Conductor for one pole of the muscle-stimulating pulses in the back of a therapy jacket. The wearer lies on it, so it must not be felt.

Positions from the middle of the hem, y up, mm:

- It feeds three skin contacts at (−80, 497), (0, 497) and (80, 497), each held by a 5 mm rivet.
- The lead is crimped to it at (248, 163).
- The other pole's contacts are at x −80, 0 and 80, y 390 and 283, and its crimp is at (247, 141). Keep 8 or more between the poles.
- The armhole cuts the jacket's side in to about x 212 near y 317. The conductor is sealed between films that need 15 beyond it, and the jacket's edge is bound 9 wide.
- Up to 49 mA in pulses; flexing with every movement; 45 °C.

Two jackets go with each console, so 4,000 are needed a year.

Wire would be felt and would need a joint at every contact. A flat strip of silver-plated cloth does neither: the rivets clamp it directly. It is 0.5 mm thick and 14 mm wide, which leaves 4.5 mm of cloth on each side of a 5 mm rivet hole.

The strip runs straight through the three contacts to x 150, turns down to y 250, and then slants to the crimp. The vertical run lies 56 mm from a strip through the other pole's contacts at x 80, and about 55 mm inside the armhole, so the sealing films fit on both sides.

At the lead the crimps are 22 mm apart. Two strips of 14 mm leave the 8 mm that is asked, which fixes the greatest width.

The ends are round, so they have no corner to fray or lift. A steel-rule die cuts outline and holes together, which keeps the holes in line with the contacts.

CAD program (build123d, mm):

```python
"""Jacket upper track."""

import math
from build123d import *

TRACK_T = 0.5
FILM_LAP = 15
TRACK_W = 14
TRACK_GAP = 8
CONTACT_D = 20
STUD_HOLE = 5
JACKET_SIDE = [(0, 0, 0), (268, 0, 45), (270, 195, 80), (208, 285, 120), (222, 433, 42), (305, 436, 36), (388, 268, 12), (474, 384, 12), (380, 492, 300),
               (262, 574, 300), (125, 640, 8)]
JACKET_EXIT_AT, JACKET_TRACK_KNEE = 152, (150, 250)  # the lead's boot above the hem, and where the upper track turns toward it
JACKET_STUDS = [(x, y) for x in (-80, 0, 80) for y in (497, 390, 283)]
BOOT_FOOT_X = -FILM_LAP - TRACK_W / 2  # where the electrodes' pair is crimped to the tracks


def tan(degrees):
    return math.tan(math.radians(degrees))


def block(x, y, z):
    """A box between two values on each axis."""
    x, y, z = sorted(x), sorted(y), sorted(z)
    return Solid.make_box(x[1] - x[0], y[1] - y[0], z[1] - z[0], Plane((x[0], y[0], z[0])))


def rod(at, way, d, length, taper=0.0):
    """A round post from a point along a direction; it widens by the taper."""
    plane = Plane(at, z_dir=way)
    return Solid.make_cone(d / 2, d / 2 + length * tan(taper), length, plane) if taper else Solid.make_cylinder(d / 2, length, plane)


K_FACTOR = 0.38  # the inner radius of every bend is one thickness


def allowance(angle, t, radius=None):
    """The length of a bend in the flat. Cloth is folded round a radius of its own, about its middle."""
    return math.radians(angle) * (radius + t / 2 if radius else t * (1 + K_FACTOR))


def punched(outline, studs, contacts=()):
    with BuildSketch() as flat:
        add(outline)
        for spots, d in ((studs, STUD_HOLE), (contacts, CONTACT_D)):
            if spots:
                with Locations(*spots):
                    Circle(d / 2, mode=Mode.SUBTRACT)
    return flat.sketch.face()


def spot(place):
    return tuple(place.position)[:2]


def on_edge(corners, along, inside=0.0, s=1):
    """A place so far along and inside the edge between two corners of an outline, or of its mirror image (s -1); its x looks outward."""
    start, end = (Vector(s * x, y) for x, y, _ in corners)
    way = (end - start).normalized()
    out = Vector(way.Y, -way.X) * s
    return Plane(start + way * along - out * inside, out, (0, 0, 1)).location


def boot_foot(boot, side=0, back=0.0):
    """The middle of the foot of a boot's cap, or the end of the track on one side of it."""
    return spot(boot * Pos(BOOT_FOOT_X - back, side * (TRACK_W + TRACK_GAP) / 2))


def track(way, studs=(), play=0.0):
    """A strip through the points."""
    strip = Face(Wire.make_polygon(way, close=False).offset_2d(TRACK_W / 2 + play))
    return punched(strip if strip.normal_at().Z > 0 else -strip, studs)


JACKET_BOOT = on_edge(JACKET_SIDE[1:3], JACKET_EXIT_AT)


def jacket_ways():
    """The top row is one pole and the rows below it the other: the current runs along the back, not across the chest."""
    (left, *_, right), (top, middle, low) = sorted({x for x, _ in JACKET_STUDS}), sorted({y for _, y in JACKET_STUDS}, reverse=True)
    upper, lower = (boot_foot(JACKET_BOOT, side) for side in (1, -1))
    return [[(left, top), (JACKET_TRACK_KNEE[0], top), JACKET_TRACK_KNEE, upper], [(right, middle), (left, middle), (left, low), (right, low), (right, lower[1]), lower]]


def jacket_track_flat(pole):
    way = jacket_ways()[pole]
    return track(way, [at for at in JACKET_STUDS if at[1] in {y for _, y in way}])


flat = jacket_track_flat(0)
t = TRACK_T
bends = ()
drilled = ()

with BuildPart() as piece:
    extrude(flat, t, dir=(0, 0, 1))
    for start, end, angle, *radius in bends:
        line = Vector(end) - Vector(start)
        plane, half, span = Plane(start, line, (0, 0, 1)), allowance(angle, t, *radius) / 2, (-1, line.length + 1)
        axis = Axis(plane.from_local_coords((0, -half, t + max([t, *radius]))), line)
        beyond = piece.part.intersect(plane.location * block(span, (-half, 1000), (-1, t + 1))).solids()
        roots = [f for s in beyond for f in s.faces() if abs(plane.to_local_coords(f.center()).Y + half) < 0.001]
        flanges = [(s & plane.location * block(span, (half, 1000), (-1, t + 1))).translate(plane.y_dir * -2 * half).rotate(axis, angle) for s in beyond]
        add(plane.location * block(span, (-half, 1000), (-1, t + 1)), mode=Mode.SUBTRACT)
        add([*(Solid.revolve(f, angle, axis) for f in roots), *flanges])
    if drilled:
        add([rod(Vector(at) - Vector(way) * 0.5, way, d, t + 1) for at, way, d in drilled], mode=Mode.SUBTRACT)

result = piece.part
```
